A 39 kg battery is lifted out of its crawler by two people, using folding handles on its long sides. Design that handle.

It hinges in two barrels on the case wall. Both have a 6.4 mm bore on one axis, 3.7 mm off the wall. Measured from the handle's middle, they run from 30 to 42 mm on each side. The clips are threaded on from between the handle's ends, then welded to the wall. Above each barrel a visor, reaching out to 54 mm from the middle, stops the raised handle just past square to the wall.

When released it must hang flat. The tray's rim is 53 mm below the hinge axis. A gloved hand should fit. Allow 190 N on one handle, for an uneven lift. Rain and mud; 480 a year.

One length of 6 mm 304 rod with four bends does the job, and needs no welding of its own. The rod turns in the 6.4 mm barrels, and hangs 0.7 mm off the wall.

The ends turn inward and reach to 31 mm from the middle, so 11 mm sits in each barrel. The 9 mm bends start exactly where the barrels end, at 42 mm, which keeps the handle central. The sides then stand at 51 mm, under the visors that stop them.

The bar lies 35 mm from the hinge axis. Raised, it leaves about 35 mm between wall and bar for the fingers, and 96 mm between the sides. Hanging, it ends 15 mm above the rim.

Each side carries 95 N on a 35 mm lever: 3,325 N·mm over 21.2 mm³ is 157 MPa, below the yield of 304. All four bends share one radius, so one tool makes them.

The model, in FreeCAD:

```python
"""Bail."""

import math

import FreeCAD as App
import Part
from FreeCAD import Vector

BAIL_WIRE = 6
BAIL_SIZE = (102, 35)
BAIL_R = 9
BAIL_TIP = 31


def make_bail():
    half, drop = BAIL_SIZE[0] / 2, BAIL_SIZE[1]
    r = BAIL_R
    m = r * (1 - math.sqrt(0.5))  # from a corner to the middle of its arc, along x and z

    path = Part.Wire([
        Part.LineSegment(Vector(-BAIL_TIP, 0, 0), Vector(-half + r, 0, 0)).toShape(),
        Part.Arc(Vector(-half + r, 0, 0), Vector(-half + m, 0, -m), Vector(-half, 0, -r)).toShape(),
        Part.LineSegment(Vector(-half, 0, -r), Vector(-half, 0, -drop + r)).toShape(),
        Part.Arc(Vector(-half, 0, -drop + r), Vector(-half + m, 0, -drop + m), Vector(-half + r, 0, -drop)).toShape(),
        Part.LineSegment(Vector(-half + r, 0, -drop), Vector(half - r, 0, -drop)).toShape(),
        Part.Arc(Vector(half - r, 0, -drop), Vector(half - m, 0, -drop + m), Vector(half, 0, -drop + r)).toShape(),
        Part.LineSegment(Vector(half, 0, -drop + r), Vector(half, 0, -r)).toShape(),
        Part.Arc(Vector(half, 0, -r), Vector(half - m, 0, -m), Vector(half - r, 0, 0)).toShape(),
        Part.LineSegment(Vector(half - r, 0, 0), Vector(BAIL_TIP, 0, 0)).toShape(),
    ])
    profile = Part.Wire(Part.makeCircle(BAIL_WIRE / 2, Vector(-BAIL_TIP, 0, 0), Vector(1, 0, 0)))
    return path.makePipeShell([profile], True, False)


result = make_bail()
Part.show(result)
```
